Design the shelf that carries a cargo drone's electronics inside its closed body.

- Three units stand on it in a row, held by foam tape, each 54 mm wide: a flight controller 72 mm long (90 g) in the middle, a receiver 40 mm long (45 g) centred 70 mm behind it, and a power module 36 mm long (60 g) centred 70 mm ahead.
- It rests on four bosses with M3 threads, at (±20, ±102) mm from its centre, the second figure fore and aft.
- Power plugs at 50 V lie below it. Leads of up to 3 mm come up from there on both sides of the flight controller.
- At full thrust with no cargo aboard, every kilogram weighs 48.8 N.
- Dry, with rotor vibration.
- 300 a year.

With 50 V below and electronics above, I want a shelf that insulates by itself, so it is phenolic laminate and not metal. A flat plate routed from sheet needs no mould.

It measures 110 × 220 × 2 mm. The length takes the three units and leaves 6 mm of material beyond the screw holes, which are 3.4 mm for M3. The width leaves room for the leads beside the 54 mm units.

Four slots of 36 × 10 mm, centred at (±40, ±30), let the leads through. They start 8 mm from the units' sides and leave 10 mm to the plate's edge.

The units weigh 9.5 N at full thrust. Even if all of it hung in the middle of the 204 mm span, the plate would see 485 N mm over 60 mm³, or 8 MPa, where the slots narrow it to 90 mm. The corners are rounded to 20 mm.

CAD program (build123d, mm):

```python
"""Deck."""

from functools import cache
from build123d import *

DECK = (110, 220, 2)
DECK_SCREW = (20, 102)
DECK_SLOT = (40, 30, 36, 10)


def corners(x, y):
    return [(x, y), (-x, y), (-x, -y), (x, -y)]


@cache
def make_deck():
    with BuildPart() as deck:
        with BuildSketch():
            RectangleRounded(DECK[0], DECK[1], 20)
            with Locations(*corners(*DECK_SCREW)):
                Circle(1.7, mode=Mode.SUBTRACT)
            with Locations(*corners(*DECK_SLOT[:2])):
                SlotOverall(*DECK_SLOT[2:], rotation=90, mode=Mode.SUBTRACT)
        extrude(amount=DECK[2])
    return deck.part


result = make_deck()
```
